This fitting carries a hose through the lid of a milk bottle under vacuum; one passes milk in, its twin lets air out, so 60,000 are needed a year. Taking the lid's flat, 13 mm wide seat as zero, the lid has an 8.3 mm hole down to 4.5 mm below, widened to 10.4 mm for the top 2.1 mm to house an 8 × 1.5 O-ring. An M8 nut, 6.5 mm high, closes against the underside, and milk must drip clear of it. Above, the fitting takes silicone hose of 5 mm bore and 8 mm outside, which is pulled off for washing. It sees 85 kPa of vacuum at worst, tugs on the hose, and milk.

Milk contact and a moulded thread point to polypropylene, injection moulded with jaws round the barb and thread.

- **Seal:** an 8 mm shank leaves 1.2 mm beside it in the 10.4 mm housing, so the 1.5 mm O-ring is squeezed 20% sideways, whatever the nut's torque.
- **Hold:** a 12.5 mm flange rests on the seat and the M8 thread below takes the hose's pull.
- **Spout:** it ends 12.5 mm down, 1.5 mm below the nut, so drops fall free.
- **Barb:** 12 mm long, with 6.4 mm crests that stretch the 5 mm hose by 28%. The ramps face the tip and the square steps face the shoulder, so hose goes on more easily than it slips off.
- **Passage:** 3.4 mm at both ends, narrowing to about 3.1 mm at the flange, so that core pins can draw both ways.

CAD program (FreeCAD, mm):

```python
"""Port fitting."""

from math import radians, sin, tan
import FreeCAD as App
import Part
from FreeCAD import Vector

BORE_DRAFT = 0.55  # degrees, on the core pin that draws out through the barb
FLANGE_D, FLANGE_T, STEM_D, STEM_TOP = 12.5, 1.5, 7.4, 5.5
SHANK_D = 8
SHANK_L = 3.6
SPOUT_END = -12.5
M8_MAJOR = 7.85
M8_ROOT = 6.4
M8_PITCH = 1.25
M8_FORM = (0.25, 30, 0.1)
PORT_TURNS = 5
PORT_THREAD_Z = -11
TUBE_ID = 5
BARB_L, BARB_ROOT_D, BARB_CREST_D, BARB_TEETH, BARB_STEP, PASSAGE_D = 12, 5.4, 6.4, 2, 3.5, 3.4


def section(corners, fillets):
    """Half of a round piece's section, from corners (r, z), with fillet radii by corner."""
    points = [Vector(r, 0, z) for r, z in corners]
    stops = []
    for i, corner in enumerate(corners):
        point = points[i]
        if corner not in fillets:
            stops.append([point])
            continue
        radius = fillets[corner]
        back = (points[i - 1] - point).normalize()
        ahead = (points[(i + 1) % len(points)] - point).normalize()
        half = back.getAngle(ahead) / 2
        reach = radius / tan(half)
        middle = point + (back + ahead).normalize() * (radius / sin(half) - radius)
        stops.append([point + back * reach, middle, point + ahead * reach])

    edges = []
    for i, stop in enumerate(stops):
        edges.append(Part.LineSegment(stops[i - 1][-1], stop[0]).toShape())
        if len(stop) == 3:
            edges.append(Part.Arc(*stop).toShape())
    return Part.Face(Part.Wire(edges))


def taper(length, angle):
    return length * tan(radians(angle))


def ridge(root_d, crest_d, form, lead, angle):
    """So many degrees of a right-hand ridge from root_d to crest_d, outside or inside, with a rounded crest."""
    crest, flank, radius = form
    half = crest / 2 + taper(abs(crest_d - root_d) / 2, flank)
    profile = section(
        [(root_d / 2, -half), (crest_d / 2, -crest / 2), (crest_d / 2, crest / 2), (root_d / 2, half)],
        {(crest_d / 2, -crest / 2): radius, (crest_d / 2, crest / 2): radius},
    )
    helix = Part.makeHelix(lead, lead * angle / 360, root_d / 2)
    return Part.Wire(helix).makePipeShell([profile.OuterWire], True, True)


def thread(root_d, crest_d, form, pitch, turns, z):
    """A single-start thread from height z up."""
    return ridge(root_d, crest_d, form, pitch, 360 * turns).translated(Vector(0, 0, z))


def barb(z):
    """Corners of a barb for 5 mm hose, from its shoulder at z to its tip's bore."""
    teeth = [(d / 2, z + BARB_L - k * BARB_STEP) for k in range(BARB_TEETH, 0, -1) for d in (BARB_ROOT_D, BARB_CREST_D)]
    return [(STEM_D / 2, z), (BARB_CREST_D / 2, z), *teeth, (TUBE_ID / 2, z + BARB_L), (PASSAGE_D / 2, z + BARB_L)]


root = M8_ROOT / 2
profile = section(
    [(PASSAGE_D / 2, SPOUT_END), (root - 0.5, SPOUT_END), (root, SPOUT_END + 0.8), (root, -SHANK_L - 0.5), (SHANK_D / 2, -SHANK_L),
     (SHANK_D / 2, 0), (FLANGE_D / 2, 0), (FLANGE_D / 2, FLANGE_T), (STEM_D / 2, FLANGE_T + 0.2),
     *barb(STEM_TOP), (PASSAGE_D / 2 - taper(BARB_L + STEM_TOP, BORE_DRAFT), FLANGE_T)],
    {
        # the flange's rim and the foot of the stem
        (FLANGE_D / 2, FLANGE_T): 0.6,
        (STEM_D / 2, FLANGE_T + 0.2): 0.6,
        # the foot of the barb
        (BARB_CREST_D / 2, STEM_TOP): 0.4,
    },
)

body = profile.revolve(Vector(0, 0, 0), Vector(0, 0, 1), 360)
result = body.fuse(thread(M8_ROOT - 0.1, M8_MAJOR, M8_FORM, M8_PITCH, PORT_TURNS, PORT_THREAD_Z)).removeSplitter()
Part.show(result)
```
